This propeller pushes a 100 g toy car from behind. Datum: the free end of the motor shaft, which points to the rear.

- Shaft: plain, 2 mm diameter. The motor's boss lies 10.2 mm ahead of the datum. The propeller is pressed on by hand over a bench block and must stay on.
- Drive: 0.6 mN m at 8,800 rpm, 2.5 mN m when blocked, clockwise seen from behind.
- Thrust: well above the 0.023 N of rolling drag.
- Around it: the floor 52.5 mm below the shaft, the wheels' outer faces 38 mm to each side, the deck's edge 11.3 mm ahead of the datum. Blades must not pass the wheels' faces.
- At most 15 mm behind the datum.
- No guard is planned, and children's fingers will touch it.
- Volume: 20,000 a year.

Thrust from a given power grows with diameter, so I go to the limit that the wheels and a guard leave: two blades, 70 mm across. Blades of 75 mm would make about 0.085 N, but leave 0.5 mm a side within the wheels' faces, where a guard's wall and its gap need 3 mm. With the smaller blades the motor runs at about 9,350 rpm, and an ideal disc would make 0.127 N from 0.47 W. Thrust goes with speed squared and diameter to the fourth power; I expect 0.085 x (9,350/8,800)² x (70/75)⁴ = 0.07 N before the guard's own losses, three times the rolling drag. It must be measured with the guard on.

Clockwise drive from behind calls for a right-handed screw. With 42 mm pitch the blades twist from about 48° near the root to 11° at the tip.

Black PP bends when it hits a finger, and the blade edges are a blunt 0.6 mm with rounded tip corners. That does not replace a guard: the tips run at about 34 m/s, and without one they are open to fingers from every side. The brief plans none, so I ask the deck's designer for a fixed guard round, ahead of and behind the blades, with openings that keep out a 5 mm rod. At 73 mm across inside with 1.5 mm walls it stays within the 76 mm over the wheels' faces and 1.5 mm off the blade tips. Its ring and grilles lie between 8 mm ahead of the datum, clear of the rear wheels, and 15 mm behind it, in two halves that close round the hub once the motor is in. The car must not go to children without it.

Blades, hub and a 7.5 mm spinner are one injection moulding. A notch in the spinner behind each blade root lets a two-plate mould open straight.

The hub grips 7 mm of shaft and stays 3.2 mm off the motor's boss. Its 1.98 mm bore centres the shaft, three crush ribs at 1.8 mm hold it, and a stop sets the depth.

CAD program (CadQuery, mm):

```python
"""Propeller. z runs along the shaft to the rear, from the plane of the blades; the free end of the shaft, the brief's datum, is at z = 0.5."""

import math
import cadquery as cq

PROP_D = 70  # runs 1.5 clear inside a guard 73 across
TOWER_Y = 26
HUB_FIT = 0.02  # the bore is this much under the shaft, and centres it
HUB_GRIP = 0.2  # the crush ribs are this much under, twice the scatter of a moulding, and hold it
HUB_RIBS = 3
HUB_RIB_D = 0.5
HUB_CORE_D = (1.3, 1.1)  # cores a hub beyond the end of its rod
LEAD_IN = 0.3
DRAFT = 1
ROOT_R = 0.4  # a quarter of this rounds the corner between hub and spinner
CAN_L = 20
CAP_L = 5
SHAFT_D = 2
SHAFT_OUT = 11.8
MOTOR_Y = TOWER_Y + (CAN_L + CAP_L) / 2
PROP_Y = 49.8
PROP_PITCH = 42  # right-handed
BLADE_STEEPEST = 50
BLADE_EDGE = 0.6  # blunt, in case a finger gets past the guard
BLADE_TIP_R = 0.6
BLADE = (  # radius, width seen along the shaft, thickness
    (1.5, 2.8, 1.6),
    (6, 3.4, 1.5),
    (10.5, 5.9, 1.3),
    (15, 8.6, 1.2),
    (19.5, 10.1, 1.1),
    (24, 10.6, 1.1),
    (28.5, 10.2, 1),
    (31.5, 9, 1),
    (PROP_D / 2, 7, 1),
)
PROP_HUB_D = 4.4
PROP_HUB_BACK = 6.5
SHAFT_STOP = MOTOR_Y + SHAFT_OUT - PROP_Y
SPINNER_D = 7.5  # moulded in one with the blades
SPINNER_BASE = -2.5
SPINNER_TIP = 7.3
SPINNER_WAIST = (6, 3)  # diameter and z
SPINNER_LAND = 1.2  # flat on the tip, for the gate
SPINNER_DRAFT = 2
SPINNER_CORE_END = 5.5
SPINNER_NOTCH_X = (2.4, 4)  # a notch behind each blade, from the axis
SPINNER_NOTCH_W = 3.6
SHUT_OFF = 3  # draft of the notch's sides, where steel shuts on steel


def tan(degrees):
    return math.tan(math.radians(degrees))


def hub_bore(rod, mouth, floor):
    """The bore that grips a rod of that diameter, along z: round crush ribs and a lead-in."""
    radius = (rod - HUB_FIT) / 2
    plane = cq.Workplane("XY", origin=(0, 0, mouth))
    ribs = (
        cq.Workplane("XY", origin=(0, 0, mouth))
        .polarArray((rod - HUB_GRIP + HUB_RIB_D) / 2, 90, 360, HUB_RIBS)
        .circle(HUB_RIB_D / 2)
        .extrude(floor - mouth)
    )
    lead_in = cq.Solid.makeCone(radius + LEAD_IN, radius - LEAD_IN, 2 * LEAD_IN, cq.Vector(0, 0, mouth))
    return plane.circle(radius).extrude(floor - mouth).cut(ribs).union(lead_in)


def blade_slope(radius):
    """Rise of the blade along the shaft for each millimetre across it."""
    return min(PROP_PITCH / (2 * math.pi * radius), tan(BLADE_STEEPEST))


def behind_blade(radius, width):
    """The section across x from a blade's chord back to the spinner's base, drafted at both sides."""
    y, z = width / 2, width / 2 * blade_slope(radius)
    return (
        cq.Workplane("YZ")
        .polyline([
            (-y - (-z - SPINNER_BASE) * tan(SHUT_OFF), SPINNER_BASE),
            (y + (z - SPINNER_BASE) * tan(SHUT_OFF), SPINNER_BASE),
            (y, z),
            (-y, -z),
        ])
        .close()
    )


def spinner_notch():
    """The room behind the root of the blade at +x, which a straight-pull mould needs."""
    inner, outer = SPINNER_NOTCH_X
    top = SPINNER_WAIST[1]
    side = (
        cq.Workplane("XZ")
        .polyline([
            (inner, SPINNER_BASE),
            (outer, SPINNER_BASE),
            (outer, top),
            (inner + (top - SPINNER_BASE) * tan(SPINNER_DRAFT), top),
        ])
        .close()
        .extrude(SPINNER_NOTCH_W, both=True)
    )
    return behind_blade(SPINNER_D / 2, SPINNER_NOTCH_W).extrude(outer).intersect(side)


hub = PROP_HUB_D / 2

# spinner and hub
tip_tangent = cq.Vector(-1, 0.4, 0).normalized() * 0.8
propeller = (
    cq.Workplane("XZ")
    .spline(
        [(SPINNER_D / 2, SPINNER_BASE), (SPINNER_WAIST[0] / 2, SPINNER_WAIST[1]), (SPINNER_LAND / 2, SPINNER_TIP)],
        tangents=[(-math.sin(math.radians(SPINNER_DRAFT)), math.cos(math.radians(SPINNER_DRAFT))), (tip_tangent.x, tip_tangent.y)],
        scale=False,
    )
    .lineTo(0, SPINNER_TIP)
    .lineTo(0, -PROP_HUB_BACK)
    .lineTo(hub - (PROP_HUB_BACK + SPINNER_BASE) * tan(DRAFT), -PROP_HUB_BACK)
    .lineTo(hub, SPINNER_BASE)
    .close()
    .revolve(360, (0, 0), (0, 1))
    .edges(cq.selectors.RadiusNthSelector(2))  # the corner between hub and spinner
    .fillet(ROOT_R / 4)
)
notch = spinner_notch()
propeller = propeller.cut(notch).cut(notch.rotate((0, 0, 0), (0, 0, 1), 180))

# blades
sections = []
for radius, width, thick in BLADE:
    slope = blade_slope(radius)
    y, z = width / 2, width / 2 * slope
    belly, edge = (t / 2 * math.hypot(1, slope) for t in (thick, BLADE_EDGE))
    sections.append(
        cq.Workplane("YZ", origin=(radius, 0, 0))
        .spline([(-y, edge - z), (0, belly), (y, z + edge)])
        .lineTo(y, z - edge)
        .spline([(0, -belly), (-y, -z - edge)], includeCurrent=True)
        .close()
        .val()
    )
blade = (
    cq.Workplane(obj=cq.Solid.makeLoft(sections))
    .faces(">X")
    .edges("<Y or >Y")
    .fillet(BLADE_TIP_R)
)
propeller = propeller.union(blade).union(blade.rotate((0, 0, 0), (0, 0, 1), 180))

# the bore ends at a stop for the shaft, and the spinner is cored beyond it
core = cq.Solid.makeCone(HUB_CORE_D[0] / 2, HUB_CORE_D[1] / 2, SPINNER_CORE_END - SHAFT_STOP, cq.Vector(0, 0, SHAFT_STOP))
result = propeller.cut(hub_bore(SHAFT_D, -PROP_HUB_BACK, SHAFT_STOP)).cut(core)
```
